- Grille and grip of a folding handle on a drive carrier's front; the cooling air for a 10 W drive passes through it.
- Datum: drive's middle (x), carrier's front wall (y, rearward), underside of the carrier's bezel (z).
- It clips from the front into a cast frame whose plates leave z 1.0 to 15.8 free.
- The frame's left post ends at x -11.5 and spans y -5.2 to -2.1. Its right web has its front at y -6.5 from x 27.3 to 34.5, and a leg from x 27.3 back to y -2.1.
- The wall's vents lie behind x -8 to 25.
- The left end follows a 35° seam, from x -10.75 at y 0 to -17.3 at y -9.4.
- A label 9.6 square and 0.2 thick goes at x 30.4.
- Front limit y -9.4. A hand's push of 25 N passes through it to the frame.

Air comes first, so the middle is one opening, 34.5 × 11.8, parted only by two 1.2 ribs into three windows 10.3 to 10.9 wide. The ends are closed panels, cored out behind to keep the walls even. It is injection moulded in black PC-ABS.

A push goes straight into the frame, because the body seats on the front of the post and web. Two arms, 7 high and 1 thick, only have to keep it from coming forward. One is cut free from the left window wall by two slits; the other stands behind the label. Their 0.65 barbs catch behind the post and the web's leg, with a slide in the tool under each.

Clipping in bends an arm 0.55 over about 5.1 mm at the right one, the shorter, a strain of some 3.2%. That is slightly over the 2.5 to 3% that PC-ABS is usually allowed for one assembly, so it is to be tested before release; barbs of 0.5 would bring it down to 2.3%.

The label's recess is 0.3 deep, so its edge can't be picked.

The model, in FreeCAD:

```python
"""Lever body."""

from math import radians, tan
import FreeCAD as App
import Part
from FreeCAD import Vector

HEIGHT = 16.8
MID = HEIGHT / 2
DRAFT, PLAY, SLIP, CORNER = 0.5, 0.2, 0.1, 0.4
RAIL_OUT = -37.8
HOUSING_TIP = -11.1
SPLIT_ANGLE = 35
SEAM = 0.35
EDGE = 0.25
WALL = 1.5
PIN_AT = (-15.2, -1.9)
HOOK_Y = -3.4
PLATE = 1
LEVER_BACK = -0.3
LEVER_RIGHT = 38.6
LIP_Y, LIP_HIGH, LIP_RIGHT, FACE_Y, FACE_RIGHT = -9.2, 0.9, 37.4, -8.3, 36.4
WINDOW_XS, WINDOW_ZS, SIDE, RIB, RIB_YS = (-10.4, 24.1), (PLATE + WALL, HEIGHT - PLATE - WALL), 1, 1.2, (-6, -2.3)
BODY_ZS = (PLATE + SLIP / 2, HEIGHT - PLATE - SLIP / 2)
LABEL_X = 30.4
LABEL_SIZE = 10
LABEL_CORNER = 0.8
LABEL_CHAMFER = 1.6
LABEL_DEEP = 0.3
LATCH_Y = PIN_AT[1] + HOOK_Y + SLIP  # the front of the frame's post, on which the body seats
POST_BACK = -2.1
ARM_X, ARM_HIGH, ARM_SLIT = WINDOW_XS[1] + 3.1, 7, 1.1  # the snap arms; ARM_X is the right one's outer face
WEB_FRONT = LATCH_Y - 1.3
BARB, BARB_Y, BARB_HIGH = 0.65, POST_BACK + PLAY, 5


def about(middle, size):
    return middle - size / 2, middle + size / 2


def split(y, seam=0):
    """A point of the slanted seam between the housing and the lever."""
    return HOUSING_TIP + seam + y * tan(radians(SPLIT_ANGLE)), y


def prism(points, way):
    """A closed outline, extruded."""
    return Part.Face(Part.makePolygon([*points, points[0]])).extrude(way)


def upright(outline, z, height):
    """An outline in plan, extruded upward from z."""
    return prism([Vector(x, y, z) for x, y in outline], Vector(0, 0, height))


def rounded(solid, radius, middles):
    """Fillets the edges that have these middles."""
    edges = [e for e in solid.Edges if any(e.CenterOfMass.isEqual(m, 1e-5) for m in middles)]
    return solid.makeFillet(radius, edges)


def panel(xs, zs, start, end):
    """A block between two pairs of limits; its draft narrows it from start to end along Y."""
    draw = abs(end - start) * tan(radians(DRAFT))
    wide = (*xs, *zs)
    narrow = (xs[0] + draw, xs[1] - draw, zs[0] + draw, zs[1] - draw)
    front, rear = (wide, narrow) if start < end else (narrow, wide)
    return Part.makeWedge(
        front[0], min(start, end), front[2], rear[2], rear[0],
        front[1], max(start, end), front[3], rear[3], rear[1],
    )


def window_front():
    """The window as far as the ribs' ends, with draft and rounded corners."""
    (x0, x1), (z0, z1) = WINDOW_XS, WINDOW_ZS
    xs, zs = (x0 + EDGE, x1 - EDGE), (z0 + EDGE, z1 - EDGE)
    depth = RIB_YS[1] - FACE_Y
    draw = depth * tan(radians(DRAFT))
    wide = Part.makeWedge(x0, FACE_Y, zs[0], zs[0], x0 + draw, x1, RIB_YS[1], zs[1], zs[1], x1 - draw)
    high = Part.makeWedge(xs[0], FACE_Y, z0, z0 + draw, xs[0], xs[1], RIB_YS[1], z1, z1 - draw, xs[1])
    corners = [
        Part.makeCone(EDGE, EDGE - draw, depth, Vector(x, FACE_Y, z), Vector(0, 1, 0))
        for x in xs for z in zs
    ]
    return wide.multiFuse([high, *corners]).removeSplitter()


def window_back():
    """The window behind the ribs."""
    (x0, x1), (z0, z1) = WINDOW_XS, WINDOW_ZS
    block = Part.makeBox(x1 - x0, -RIB_YS[1], z1 - z0, Vector(x0, RIB_YS[1], z0))
    return rounded(block, EDGE, [Vector(x, RIB_YS[1] / 2, z) for x in WINDOW_XS for z in WINDOW_ZS])


def body_front():
    """The channel between the lever body's lips, its window as far as the ribs' ends, and the label's recess."""
    profile = [(LIP_Y, PLATE + LIP_HIGH), *[(FACE_Y, z) for z in WINDOW_ZS], (LIP_Y, HEIGHT - PLATE - LIP_HIGH)]
    channel = prism([Vector(-LEVER_RIGHT, y, z) for y, z in profile], Vector(2 * LEVER_RIGHT, 0, 0))
    half = LABEL_SIZE / 2
    outline = [(LABEL_CHAMFER - half, -half), (half, -half), (half, half), (-half, half), (-half, LABEL_CHAMFER - half)]
    label = prism([Vector(LABEL_X + x, FACE_Y, MID + z) for x, z in outline], Vector(0, LABEL_DEEP, 0))
    label = rounded(
        label, LABEL_CORNER, [Vector(LABEL_X + x, FACE_Y + LABEL_DEEP / 2, MID + z) for x, z in outline[1:4]]
    )
    return channel.multiFuse([window_front(), label]).removeSplitter()


left, right, back = WINDOW_XS[0] - SIDE, WINDOW_XS[1] + SIDE, FACE_Y + SIDE + SLIP
lean = 0.05  # the side walls' draft

body = panel((RAIL_OUT, LEVER_RIGHT), BODY_ZS, LIP_Y, LEVER_BACK)

# plan: it seats against the frame's post and web
plan = upright([
    (split(LIP_Y + CORNER, SEAM)[0], LIP_Y), (LIP_RIGHT, LIP_Y), (LIP_RIGHT, LIP_Y + CORNER), (FACE_RIGHT, FACE_Y),
    (FACE_RIGHT - EDGE, WEB_FRONT), (right + lean, WEB_FRONT), (right - lean, LEVER_BACK), split(LEVER_BACK, SEAM),
    (left + lean, LEVER_BACK - 0.8), (left - lean, LATCH_Y), split(LATCH_Y, SEAM), split(LIP_Y + CORNER, SEAM),
], 0, HEIGHT)
body = body.common(plan)

# cored out behind both end panels
left_core = upright(
    [(left - lean, LATCH_Y), (left - 2 * lean, back), (RAIL_OUT, back - LABEL_DEEP), (RAIL_OUT, LATCH_Y)],
    WINDOW_ZS[0], WINDOW_ZS[1] - WINDOW_ZS[0],
)
left_core = rounded(left_core, CORNER, [Vector(left - 2 * lean, back, MID)])
right_core = upright(
    [(right + lean, WEB_FRONT), (right + 2 * lean, back + PLAY), (LEVER_RIGHT, back + SLIP), (LEVER_RIGHT, WEB_FRONT)],
    WINDOW_ZS[0], WINDOW_ZS[1] - WINDOW_ZS[0],
)
body = body.cut(left_core).cut(right_core)

body = body.cut(body_front()).cut(window_back())

# two ribs part the window in three
for i in (1, 2):
    x0, x1 = about(WINDOW_XS[0] + i * (WINDOW_XS[1] - WINDOW_XS[0]) / 3, RIB)
    rib = upright(
        [(x0, RIB_YS[0]), (x1, RIB_YS[0]), (x1 + 2 * lean, RIB_YS[1]), (x0 - 2 * lean, RIB_YS[1])],
        PLATE + WALL / 2, HEIGHT - 2 * PLATE - WALL,
    )
    rib = rounded(rib, CORNER, [Vector(x, RIB_YS[0], MID) for x in (x0, x1)])
    body = body.fuse(rib)

# two slits free a snap arm in the left wall
slit_xs = (left - BARB, WINDOW_XS[0] + PLAY)
for z in about(MID, ARM_HIGH + ARM_SLIT):
    body = body.cut(panel(slit_xs, about(z, ARM_SLIT), LEVER_BACK, FACE_Y + SIDE))

# another stands behind the label
body = body.fuse(panel((ARM_X - SIDE, ARM_X), about(MID, ARM_HIGH), back, LEVER_BACK))

# their barbs catch behind the post and the web
for x, way in ((left, -1), (ARM_X, 1)):
    root, point = x - way * SIDE / 2, x + way * BARB
    barb = upright(
        [(root, BARB_Y), (point, BARB_Y), (point, BARB_Y + PLAY), (root, LEVER_BACK - lean)],
        MID - BARB_HIGH / 2, BARB_HIGH,
    )
    body = body.fuse(barb)

result = body.removeSplitter()
Part.show(result)
```
